- A drone's parachute is thrown out by a spring under a piston. This part keeps the piston down while crews pack and transport it, and is pulled before flight.
- Tube: 100 mm outside, 1.2 mm wall, with two opposite 2.7 mm holes on one diameter.
- Piston: flat top, 96.8 mm across. Held down, it lies just under the holes' line.
- Spring force: 65 N upward.
- Folded fabric lies on top and must not snag.
- Below the hole's line outside, 25 mm are free down to a collar that stands 3 mm out from the tube.
- It is pulled straight out by one finger, without tools.
- Outdoors; 300 a year.

A straight wire right across the tube does the holding. If the 65 N acted at mid-span, it would overload a 2.5 mm wire. It doesn't: as the wire bows up, the flat piston bears at its own edges, less than a millimetre from the tube's walls. The wire then works in shear, 32.5 N on 4.9 mm², or under 7 MPa.

Stainless 304 wire needs no coating that could rub off in the holes. It is cut, bent once and tumbled, so no burr catches the fabric.

The shank reaches 1 mm beyond the far wall, so both holes carry. On the near side it runs 11 mm out and turns back in a half circle of 11.5 mm radius. That leaves 20.5 mm inside and 21.3 mm from the tube's wall to the bend, enough for a grown finger, which is about 16 to 20 mm wide. With a radius and a run of 8 mm there would be only 13.5 mm inside and 14.8 mm from the wall to the bend. The hook reaches 24.3 mm below the holes' line, within the 25 mm that are free. The return leg is 7 mm long and ends 4 mm from the tube. With friction of 0.2 on both sides of the wire, the pull is about 26 N.

A pin left in by mistake keeps the parachute from opening, and nothing on a bare wire catches the eye. So a red streamer, 20 mm wide and 80 mm long, is tied tightly to the hook. At that length it can't reach the rotors.

The model, in FreeCAD:

```python
"""Safety pin. Along x, with a hook for the finger.."""

import FreeCAD as App
import Part
from FreeCAD import Vector

CHUTE_D = 100
SAFETY_D = 2.5
SAFETY_OUT = 61
SAFETY_BEND = 11.5  # leaves 20.5 inside for the finger

shank = Part.makeCylinder(
    SAFETY_D / 2,
    SAFETY_OUT + CHUTE_D / 2 + 1,
    Vector(-CHUTE_D / 2 - 1, 0, 0),
    Vector(1, 0, 0),
)

section = Part.Face(
    Part.Wire(Part.makeCircle(SAFETY_D / 2, Vector(SAFETY_OUT, 0, 0), Vector(1, 0, 0)))
)
hook = section.revolve(
    Vector(SAFETY_OUT, 0, -SAFETY_BEND), Vector(0, 1, 0), 180
)  # a red streamer is tied to it

end = Part.makeCylinder(
    SAFETY_D / 2, 7, Vector(SAFETY_OUT, 0, -2 * SAFETY_BEND), Vector(-1, 0, 0)
)

pin = shank.multiFuse([hook, end]).removeSplitter()

result = pin
Part.show(result)
```
